An underwater lamp needs a housing that keeps out 3.5 MPa of sea water and carries off the heat of a 15 W LED. Measured back from the lamp's front, a 38 mm retaining ring ends at 5 mm, with four M2.5 screws on a 32 mm circle, and holds a glass disc, 26 x 4 mm, on a 21.5 x 2 O-ring; the LED's 18.4 mm board sits at 17 mm under a reflector 18.8 mm across, with two leads 7.2 mm off the axis, followed by a driver 12 mm across and 18 long. A cap with an M18 x 1 thread and the same O-ring under its 30 mm shoulder closes the rear at 64 mm, and a mount of 30.1 mm bore grips the outside from 48 to 60 mm. Eighty are made a year.

Heat and pressure both point to aluminium 6061-T6, turned from both ends and hard anodised. The LED sits on a solid 5 mm web that leads its heat straight to the wetted skin. Two 2.5 mm holes through the web pass the leads.

Behind the web the body is 30 mm outside and 17 inside. At 3.5 MPa the inner face sees 2 x 3.5 x 15²/(15² - 8.5²) = 10 MPa, so the wall follows from thread and seal, not strength.

Both O-rings lie in closed face grooves 1.55 mm deep, which squeeze the 2 mm cord by 0.45. At the rear the thread lies inside the groove and stays dry. In front the body widens to 38 mm for 9 mm of length, enough for M2.5 threads 6.3 mm deep. The glass sits flush in a 26.6 mm pocket, so ring and body meet face to face.

The model, in CadQuery:

```python
"""Lamp body."""

from math import cos, radians, sin, tan
import cadquery as cq

FACE_CORD, FACE_GROOVE, FACE_DEPTH = 2, 2.7, 1.55
LAMP_D = 38
LAMP_BODY_D = 30
LAMP_L = 64
BEZEL_T = 5
LAMP_FLANGE_Z = -14
LAMP_CIRCLE = 32
GLASS_D, GLASS_T, LAMP_SEAL, LED_BORE, LED_Z, LAMP_WEB_Z = 26, 4, 21.5, 19, -17, -22
LAMP_THREAD = 18
LAMP_THREAD_L = 10
LAMP_WIRE_R = 7.2
PITCH = {2: 0.4, 2.5: 0.45, 3: 0.5, 4: 0.7, 5: 0.8, 6: 1, 8: 1.25, 10: 1.5}
TAP_DRILL = {2: 1.6, 2.5: 2.05, 3: 2.5, 4: 3.3, 5: 4.2, 6: 5, 8: 6.8, 10: 8.5}


def polar(r, angle):
    return (r * cos(radians(angle)), r * sin(radians(angle)))


def turned(profile):
    """Revolves corners (radius, z) about z."""
    return cq.Workplane("XZ").polyline(profile).close().revolve(360, (0, 0), (0, 1))


def drilled_depth(d, thread):
    return thread + 2 * PITCH[d]


def tap(places, z, d, depth):
    """Blind tapped holes, which go down from each place, as solids to subtract."""
    drill, drilled = TAP_DRILL[d] / 2, drilled_depth(d, depth)
    hole = turned([(0, 0), (d / 2, 0), (d / 2, -depth), (drill, -depth), (drill, -drilled), (0, -drilled - drill / tan(radians(59)))]).val()
    return cq.Workplane("XY", origin=(0, 0, z)).pushPoints(places).eachpoint(lambda loc: hole.moved(loc))


STRUTS = (45, 135, 225, 315)
LAMP_SCREWS = [polar(LAMP_CIRCLE / 2, a) for a in STRUTS]
GLASS_Z, BEZEL_THREAD = -BEZEL_T - GLASS_T, 6.3
LAMP_WIRES = [(s * LAMP_WIRE_R, 0) for s in (-1, 1)]

r, cavity = LAMP_BODY_D / 2, LAMP_THREAD / 2 - 0.5
body = turned([
    (0, LED_Z), (LED_BORE / 2, LED_Z), (LED_BORE / 2, GLASS_Z), (GLASS_D / 2 + 0.3, GLASS_Z), (GLASS_D / 2 + 0.3, -BEZEL_T),
    (LAMP_D / 2, -BEZEL_T), (LAMP_D / 2, LAMP_FLANGE_Z + 1), (LAMP_D / 2 - 1, LAMP_FLANGE_Z),
    (r, LAMP_FLANGE_Z), (r, -LAMP_L), (LAMP_THREAD / 2, -LAMP_L), (LAMP_THREAD / 2, -LAMP_L + LAMP_THREAD_L),
    (cavity, -LAMP_L + LAMP_THREAD_L), (cavity, LAMP_WEB_Z), (0, LAMP_WEB_Z),
])

# a closed groove for the window's seal, and one for the cap's
for z in (GLASS_Z, FACE_DEPTH - LAMP_L):
    body = body.cut(
        cq.Workplane("XY", origin=(0, 0, z))
        .circle((LAMP_SEAL + FACE_CORD + FACE_GROOVE) / 2)
        .circle((LAMP_SEAL + FACE_CORD - FACE_GROOVE) / 2)
        .extrude(-FACE_DEPTH)
    )

body = body.cut(tap(LAMP_SCREWS, -BEZEL_T, 2.5, BEZEL_THREAD))
body = body.cut(
    cq.Workplane("XY", origin=(0, 0, LED_Z))
    .pushPoints(LAMP_WIRES)
    .circle(2.5 / 2)
    .extrude(LAMP_WEB_Z - LED_Z)
)

result = body
```
